Please design the ring that carries the suspension spring on a camera dolly's driven bogie. It also serves as the lower sliding journal of that bogie's post.

Take the top of the bogie's Ø20 boss as zero; your part stands on it, round a 14.96 mm post. A coil spring, 25 mm outside and 19 mm inside, stands on your part and pushes down with 178 to 271 N. The surrounding housing moves ±3 mm relative to the bogie. At mid travel its bronze guide ring, about 25.97 mm bore as fitted, lies from 0 to 9 mm; above that the housing bore is 27 mm. The spring's end must never enter the guide ring. Side load is up to 600 N. Expect rain and grit. 40 a year.

Two jobs meet in one ring: its top face carries the spring and its outside slides in the bronze.

The height follows from the travel. When the housing rises 3 mm on the post, the top of the guide ring reaches 12 mm. At 12 mm high, the seat's top would then be just level with it, which leaves no clearance: a seat turned 0.1 mm short, or a guide pressed in 0.1 mm too high, would let the spring's end into the guide. So the seat is 12.5 mm high, and its top stays 0.5 mm above the guide. The spring gains 93 N over the 6 mm of travel, or 15.5 N/mm, so the extra 0.5 mm makes it push about 8 N harder, with 186 to 279 N. At the other end of travel 6 mm of journal is still guided.

The outside is 25.92 mm, about 0.05 mm under the fitted guide, and it supports the full 25 mm of the spring. The 15 mm bore slides over the post with 0.04 mm of play, so side load passes to the post with little rocking.

Stainless steel 303 resists the wet and runs well against bronze. Bore and outside are turned in one grip to keep them concentric.

The model, in CadQuery:

```python
"""Spring seat."""

import cadquery as cq

SPRING_SEAT = (26, 12.5)  # its top stays 0.5 above the guide ring when the housing is 3 up
RUNNING = 0.04
B6002 = (15, 20.4, 32, 9)


def tube(bore, d, z0, z1, edge=0.3):
    return (
        cq.Workplane("XY", origin=(0, 0, z0))
        .circle(d / 2)
        .circle(bore / 2)
        .extrude(z1 - z0)
        .edges("%CIRCLE")
        .chamfer(edge)
    )


def make_spring_seat():
    return tube(B6002[0], SPRING_SEAT[0] - 2 * RUNNING, 0, SPRING_SEAT[1])  # also the post's journal in the lower bush


result = make_spring_seat()
```
